The arm of a rover's road wheel needs one piece that both limits its swing and holds its spring.

An M2.5 screw, 13 mm from the arm's pivot, passes through the arm and stands out from its inner face; that face is the datum, inward positive. From 5 to 7 mm lies the aluminium side plate, with a curved slot around the pivot. The slot is 5.8 mm wide, and its end radii are centred 26.5 degrees apart. The arm must swing 30 degrees and stop at both ends. The spring's hook, 1.4 mm wire, pulls at 13.3 mm with up to 59 N, across the screw. A lock nut closes the screw's end.

4,000 a year, used in dust.

On its own the M2.5 screw would be bent by 59 x 13.3 = 785 N mm, around 1,000 MPa. So I put a sleeve round it and let the nut draw the sleeve tight against the arm. At 5 mm outside and 2.6 mm inside, the sleeve sees 69 MPa. The clamp must press the sleeve's 14.3 mm² foot on the arm with as much, or the foot gapes and the screw bends after all. So the screw must keep at least 69 x 14.3 = 990 N of clamp. That is 292 MPa on its 3.39 mm² of thread, which a stainless A2-70 screw, good for 450 MPa, can hold.

The 5 mm diameter also sets the swing. In a 5.8 mm slot it travels 0.4 mm past each end centre, or 1.76 degrees at 13 mm radius, which makes 26.5 degrees into 30.

The full diameter runs 12.5 mm, through the plate and on to the hook. There it steps down to a 3.8 mm neck, 1.6 mm long, so the wire lies between the step and the nut with 0.2 mm to spare and can't creep along. It is turned and drilled from stainless 303 bar.

The model, in build123d:

```python
"""Stop sleeve. The screw's lock nut draws it tight against the arm, so that the sleeve, not the screw, takes the bending."""

from build123d import *

LEAD_IN = 0.3
STOP_D, STOP_L, STOP_BORE, STOP_NECK_D, HOOK_GAP = 5, 12.5, 2.6, 3.8, 1.6  # the sleeve in the curved slot, with a neck for the spring's hook


def turned(*points):
    """The half section through (r, z) points, to be revolved about Z."""
    with BuildSketch(Plane.XZ) as section:
        with BuildLine():
            Polyline(*points, close=True)
        make_face()
    return section.sketch


STOP_SLEEVE = ((STOP_D / 2, 0), (STOP_D / 2, STOP_L - LEAD_IN), (STOP_D / 2 - LEAD_IN, STOP_L), (STOP_NECK_D / 2, STOP_L), (STOP_NECK_D / 2, STOP_L + HOOK_GAP))
outside = STOP_SLEEVE
bore = STOP_BORE

with BuildPart() as part:
    revolve(turned((bore / 2, outside[0][1]), *outside, (bore / 2, outside[-1][1])), Axis.Z)

result = part.part
```
